Two parallel bars tie the fingers of a bag gripper's jaw into a ladder and carry it on two swing arms. Design the bar; both positions use the same one. 240 a year.

Datum: the middle of the jaw's length.

- Fingers: nine upright round stainless rods, 16 mm in diameter, at 100 mm pitch, the middle one at 0. They are joined to one face of the bar for good.
- Swing arms: two flat legs, 20 mm wide, centred 178 mm either side, on the bar's other face. Each has an M8 thread at the bar's mid-height. The ladder must come off for replacement.
- The gap between finger rods and legs is 10 mm.
- The bars are 100 mm apart, centre to centre; the upper one may be up to 30 mm high.
- Worst load on one bar: 900 N level, away from or toward the legs, shared evenly by the nine fingers.
- Abrasive, sometimes corrosive dust.

The fingers are stainless and welded on, so the bar is stainless 304 too: the joint needs no paint, and fertiliser dust attacks it far less than mild steel. It is sawn from 25 x 10 flat bar, whose 10 mm fills the gap between fingers and legs.

At 830 mm it runs 7 mm past the outer fingers, enough to finish the welds.

Two 9 mm holes at ±178 mm take M8 screws from the finger side. A 14 mm button head there clears the finger at 200 by 7 mm, so the ladder comes off without cutting.

The weak section is at those holes. Beyond each hang three fingers with 100 N each, at 22, 122 and 222 mm: 37 N m. The remaining 16 x 10 section has a modulus of 267 mm³, which gives about 140 MPa against roughly 205 at yield. That is enough for an emergency stop, with no great reserve.

The part in build123d (millimetres):

```python
"""Finger bar."""

from collections import namedtuple
from build123d import *

X = Vector(1, 0, 0)
Z = Vector(0, 0, 1)
HANGING = (Align.CENTER, Align.CENTER, Align.MAX)
CLEAR = {3: 3.4, 4: 4.5, 5: 5.5, 6: 6.6, 8: 9, 10: 11, 12: 13.5, 16: 17.5, 20: 22}
COUNTERBORE = {5: (10, 6), 6: (11, 6.5), 8: (14, 9), 10: (18, 11), 12: (20, 13)}
Holes = namedtuple("Holes", "face points d depth kind blind pitch counterbore countersink", defaults=("drill", False, None, None, None))


def clear(face, points, m, depth, sunk=False):
    return Holes(face, points, CLEAR[m], depth, counterbore=COUNTERBORE[m] if sunk else None)


def grid(xs, ys):
    return [(x, y) for x in xs for y in ys]


def both(size):
    return (-size, size)


SWING_T = 20
SWING_Z = 168
BAR = (10, 25)
BAR_L = 830
BAR_HOLES = clear(Plane((0, 0, 0), Z, -X), grid(both(SWING_Z + SWING_T / 2), [0]), 8, BAR[0])


def drill(*patterns):
    """Cuts patterns of holes in the part being built; a blind thread has its core hole three pitches deeper."""
    for h in patterns:
        with Locations(h.face), Locations(*h.points):
            if h.counterbore:
                CounterBoreHole(h.d / 2, h.counterbore[0] / 2, h.counterbore[1], h.depth + 1)
            elif h.countersink:
                CounterSinkHole(h.d / 2, h.countersink / 2, h.depth + 1, 90)
            elif h.blind:
                Hole(h.d / 2, h.depth)
                core, depth = (h.d - h.pitch) / 2, h.depth + 3 * h.pitch
                Hole(core, depth)
                with Locations((0, 0, -depth)):
                    Cone(0, core, 0.6 * core, align=HANGING, mode=Mode.SUBTRACT)
            else:
                Hole(h.d / 2, h.depth + 1)


with BuildPart() as bar:
    Box(*BAR, BAR_L, align=(Align.MIN, Align.CENTER, Align.CENTER))
    drill(BAR_HOLES)

result = bar.part
```
